A floor robot's battery lies in a bay in its underside. This part closes the bay and, with the robot on its wheels, carries the pack.

Datum: the bay's centre and the underside's surface.

- The bay's mouth is 154 × 71 mm. A connector niche beside it reaches 87.5 mm from the centre.
- The recess round both is 178.6 × 79.6 mm with 5.3 mm corners, 2 mm deep.
- Screw holes for 2.6 mm screws at (±83.5, ±28.5), each in an 8 mm round pocket 4.5 mm deep. Heads are 4.9 mm wide and 2.2 mm high.
- The pack's face lies 2.7 mm deep. Packs weigh up to 370 g and must not rattle.
- A flat mop tank may lie against the underside, so nothing may stand proud.
- Wet floors below.
- Opened only for a battery change; 50,000 a year.

A moulded ABS plate, 178 × 79 × 2 mm, fills the recess with 0.3 mm to spare all round. Its face lies 0.3 mm below the surface, as room for its sag. One plate covers both bay and connector, so the pack is unplugged and lifted out through the same opening.

At each of its eight screws the plate dips into a cup 7.7 mm across that reaches the bottom of the pocket. The cup's floor is 2 mm thick and leaves the head in a hole 2.2 mm deep, level with the plate's face and 0.3 mm below the surface.

Two low ribs, 150 mm long and 0.4 mm high, end exactly at the pack's face, so the pack has no play while the plate is flat.

The weak point is stiffness. The heaviest pack weighs 3.6 N, and the corner screws stand 167 mm apart. Held by them alone, and taken as a strip free to tilt at its ends, the plate would sag 5 × 3.6 × 167³ / (384 × 2,300 × 54) = 1.8 mm. Its middle would stand 1.5 mm proud and push on the mop tank, and its long edges would leave their seat and let splashes in. Deeper ribs would need room that the pack takes. So four more screws, at (±20, ±41), hold the long sides, in cups like the others. They sit in ears 11 mm wide that reach 7 mm beyond those sides.

The longest span between screws is now 63.5 mm. It bears 1.5 N and sags 5 × 1.5 × 63.5³ / (384 × 2,300 × 54) = 0.04 mm. The 82 mm across the plate sags 5 × 3.6 × 82³ / (384 × 2,300 × 119) = 0.09 mm. Together that is 0.13 mm, so the plate stays below the surface. ABS creeps, so the sag grows with time; doubled, it is 0.26 mm and still within the 0.3 mm. Whether it creeps further, splashes pass the long edges or the pack rattles is to be tested.

The underside's designer is asked to make the recess 2.3 mm deep instead of 2, to widen it round each ear by a bay 11.6 mm wide and 7 mm long, and to add four pockets and screw holes like those at the corners.

The model, in CadQuery:

```python
"""Battery cover. The robot lies on its top: z grows toward the floor, and the underside's surface is at z = 79. The bay's centre is at x = 0, y = -38.5."""

import cadquery as cq

THIN = 2
DECK_Z = 79
FACE_Z = DECK_Z - 0.3  # the plate's face, sunk as room for its sag
CLEAR = 2.9
BAY_X, BAY_Y, BAY_Z, COVER_X, COVER_SEAT_Z = 77, (-74, -3), 56.5, 89, 74.5
COVER_SCREWS = [(83.5, -10), (83.5, -67), (20, 2.5), (20, -79.5)]  # at the corners, and along the long sides
EAR_W, EAR_L = 11, 7  # ears for the screws along the long sides
PACK = (74, 70.2, 19.8)  # four 18650 cells; the heaviest pack has eight and fills the bay

COVER_W = BAY_Y[1] - BAY_Y[0] + 8
CENTRE = (0, (BAY_Y[0] + BAY_Y[1]) / 2, FACE_Z)

screws = COVER_SCREWS + [(-x, y) for x, y in COVER_SCREWS]

cover = (
    cq.Workplane("XY", origin=CENTRE)
    .rect(2 * COVER_X, COVER_W)
    .extrude(-THIN)
    .edges("|Z")
    .fillet(5)
)

# each strip crosses the plate and ends in two ears
ear_x = COVER_SCREWS[2][0]
strips = (
    cq.Workplane("XY", origin=CENTRE)
    .pushPoints([(ear_x, 0), (-ear_x, 0)])
    .rect(EAR_W, COVER_W + 2 * EAR_L)
    .extrude(-THIN)
    .edges("|Z")
    .fillet(5)
)

inside = cq.Workplane("XY", origin=(0, 0, FACE_Z - THIN))
bosses = inside.pushPoints(screws).circle(3.85).extrude(COVER_SEAT_Z - (FACE_Z - THIN))
ribs = (
    inside.pushPoints([(0, BAY_Y[0] + 12), (0, BAY_Y[1] - 12)])
    .rect(2 * (BAY_X - 2), 1.4)
    .extrude(BAY_Z + PACK[2] - (FACE_Z - THIN))
)

result = (
    cover.union(strips)
    .union(bosses)
    .union(ribs)
    .copyWorkplane(cq.Workplane("XY", origin=(0, 0, FACE_Z)))
    .pushPoints(screws)
    .cboreHole(CLEAR, 2 * 2.65, FACE_Z - (COVER_SEAT_Z + THIN))
)
```
